- Holds the fixed ring of a strain wave gear in a leg joint, and joins limb plate to motor. Four joints a machine, 240 pieces a year.
- Datum: the limb plate's face, heights outward.
- The plate has an 86 mm bore. A bearing's outer ring lies in it, its top 6 mm below the face, and must be clamped.
- Gear ring: 85 mm outside, 7 thick, seated at +7, twelve M3 screws on a 75 circle. The cup turning inside is 62.6 mm across.
- Motor housing: 85 mm spigot, 3 long, under a flange at +20.5, sealed by an 85 x 1.5 O-ring.
- Eight M4 screws on a 96 circle pass from motor to plate; a 3 mm dowel at each face, on the same circle.
- Torque 105 N m at peak. Gear axis true to the bearing within 0.02 mm overall.
- Grease inside. Room: 110 mm diameter.

Concentricity governs this piece. The gear's 85 mm seat and the spigot that enters the plate are turned in one chucking, so they share an axis whatever the rest does. The spigot is 0.01 mm under the 86 mm bore.

I start from thick 7075 tube, which saves boring out the middle. The outside is 106 mm, leaving 2.75 mm outside the M4 holes. The spigot reaches 6.03 mm below the face: the extra 0.03 nips the bearing ring, and is faced to suit.

A 7 mm floor carries the gear ring. Peak torque puts 105 / 0.0375 / 12 = 233 N across each M3 screw. Friction carries it: at 0.15 each screw must clamp with 233 / 0.15 = 1560 N, and an M3 of class 8.8 gives about 2200. The floor's 67 mm bore leaves 2.2 mm round the turning cup.

The same 85 mm bore runs on upward to centre the motor's spigot. At its mouth a recess 89 mm wide and 1.15 deep squeezes the O-ring to keep the grease in.

The model, in build123d:

```python
"""Gear housing. Its spigot enters the plate's bearing seat and clamps the outer ring.

Z points outward; the plate's face, the brief's datum, lies at Z = 17 (RIB_TOP).
"""

import math
from build123d import *

RIB_TOP = 17
PILOT_FIT = 0.01
NIP = 0.03  # the spigot's extra length, which nips the bearing's outer ring; faced to suit
ROLLER, ROLLER_Z, SHOULDER_D = (70, 86), (3, 11), (75, 81)
FLEX_Z = (14, 17)
GEAR_D = 85
GEAR_PCD = 75
GEAR_Z = (24, 31)
HOUSING_D = 106
HOUSING_PCD = 96
HOUSING_TOP = 37.5
THREAD = {2.5: (0.45, 2.05, 2.9), 3: (0.5, 2.5, 3.4), 4: (0.7, 3.3, 4.5), 5: (0.8, 4.2, 5.5), 6: (1, 5, 6.6),
          8: (1.25, 6.8, 9), 10: (1.5, 8.5, 11)}
PRESS = 0.02
Z = Vector(0, 0, 1)
CUT = Mode.SUBTRACT
DOWN = (Align.CENTER, Align.CENTER, Align.MAX)


def at(point, out=Z, across=None):
    """A place whose Z points along out."""
    return Plane(origin=point, x_dir=across, z_dir=out).location


def polar(radius, angle):
    return radius * math.cos(math.radians(angle)), radius * math.sin(math.radians(angle))


def circle_of(count, pcd, z, first=0.0):
    return [(*polar(pcd / 2, first + 360 * k / count), z) for k in range(count)]


def holes(points, out, d, depth):
    """Holes into a face that looks along out."""
    with Locations(*[at(p, out) for p in points]):
        Cylinder(d / 2, depth, align=DOWN, mode=CUT)


def clearance(points, out, m, depth):
    holes(points, out, THREAD[m][2], depth)


def turned(*corners):
    """Revolves an outline of (diameter, z) about Z."""
    with BuildSketch(Plane.XZ) as outline:
        Polygon(*[(d / 2, z) for d, z in corners], align=None)
    revolve(outline.sketch, Axis.Z)


def lead_ins(part, rims, size=0.3):
    """Chamfers the round edges given as (diameter, z)."""
    rounds = part.edges().filter_by(GeomType.CIRCLE)
    chamfer([e for e in rounds for d, z in rims if abs(2 * e.radius - d) < 0.1 and (e.arc_center - Z * z).length < 0.01], size)


def housing_bolts(z):
    return circle_of(8, HOUSING_PCD, z, 22.5)


def housing_dowel(z):
    return circle_of(1, HOUSING_PCD, z, 90)


O_RING_Z = HOUSING_TOP - 1.15

pilot, nose = ROLLER[1] - PILOT_FIT, ROLLER_Z[1] - NIP
with BuildPart() as p:
    turned((pilot, RIB_TOP), (HOUSING_D, RIB_TOP), (HOUSING_D, HOUSING_TOP), (GEAR_D + 4, HOUSING_TOP), (GEAR_D + 4, O_RING_Z), (GEAR_D, O_RING_Z),
           (GEAR_D, GEAR_Z[0]), (67, GEAR_Z[0]), (67, FLEX_Z[1]), (SHOULDER_D[1], FLEX_Z[1]), (SHOULDER_D[1], nose), (pilot, nose))
    lead_ins(p, [(pilot, nose), (GEAR_D, O_RING_Z)])
    holes(circle_of(12, GEAR_PCD, GEAR_Z[0]), Z, 3, GEAR_Z[0] - FLEX_Z[1])
    clearance(housing_bolts(HOUSING_TOP), Z, 4, HOUSING_TOP)
    holes(housing_dowel(HOUSING_TOP), Z, 3 - PRESS, HOUSING_TOP)

result = p.part
```
